The upper end of a servo's gear axle needs a seat in the glass-filled nylon cover. The axle is a hardened steel pin, 1.5 mm across, with a 0.3 mm taper at its tip. It does not turn.

Take the plane of your part's lower face as z = 0. The pin's tip reaches z 1.25, and the cover's outer skin is at z 2.15. Just below, at z -0.05, the gear's flat end turns at up to 590 rpm and may rub on your part; that end is a ring from 1.9 to 3.7 mm across. The cover's seat will be bored to suit, but stay within 3.5 mm across.

At stall the pin pushes sideways with 139 N. The cover is lowered blind over the pin. It is greased and dry inside, and 20,000 are needed a year.

Straight in the nylon, the pin would press with 139 N on 1.5 x 0.95 mm, about 98 MPa. A bush 3 mm across halves that to some 49 MPa and gives the gear's end a metal face to rub on. Brass C360 turns fast and runs well against hardened steel.

The bore is 1.51 mm, 0.01 mm over the pin, so the gear's axis stays put. Outside and bore are turned in one chucking, which keeps them concentric. The mouth opens at 30° over 0.3 mm, because the cover has to find the pin unseen.

A length of 1.35 mm covers the pin's tip with 0.1 mm to spare and leaves 0.8 mm of cover above. The outside is plain, for a press of 0.04 mm in a 2.96 mm seat, and its inner end has a 0.15 mm chamfer to start it.

CAD program (CadQuery, mm):

```python
"""Pin bush."""

import math
import cadquery as cq

EDGE = 0.1
MOUTH = 0.15
LEAD_IN, LEAD_IN_ANGLE = 0.3, 30  # of pins and small bores
LEAD_IN_R = LEAD_IN * math.tan(math.radians(LEAD_IN_ANGLE))
SLIDE = 0.01
BUSH_D = 3
CENTRE_PIN_D = 1.5
BUSH_L = 1.35


def turned(profile):
    """A body of revolution about z from its (radius, height) corners."""
    return cq.Workplane("XZ").polyline(profile).close().revolve(360, (0, 0), (0, 1))


def small_bore(d, length):
    """The corners of a bore, from its far end back to its lead-in at z = 0."""
    return [(d / 2, length), (d / 2, LEAD_IN), (d / 2 + LEAD_IN_R, 0)]


r = BUSH_D / 2

result = turned([(r - EDGE, 0), (r, EDGE), (r, BUSH_L - MOUTH), (r - MOUTH, BUSH_L), *small_bore(CENTRE_PIN_D + SLIDE, BUSH_L)])
```
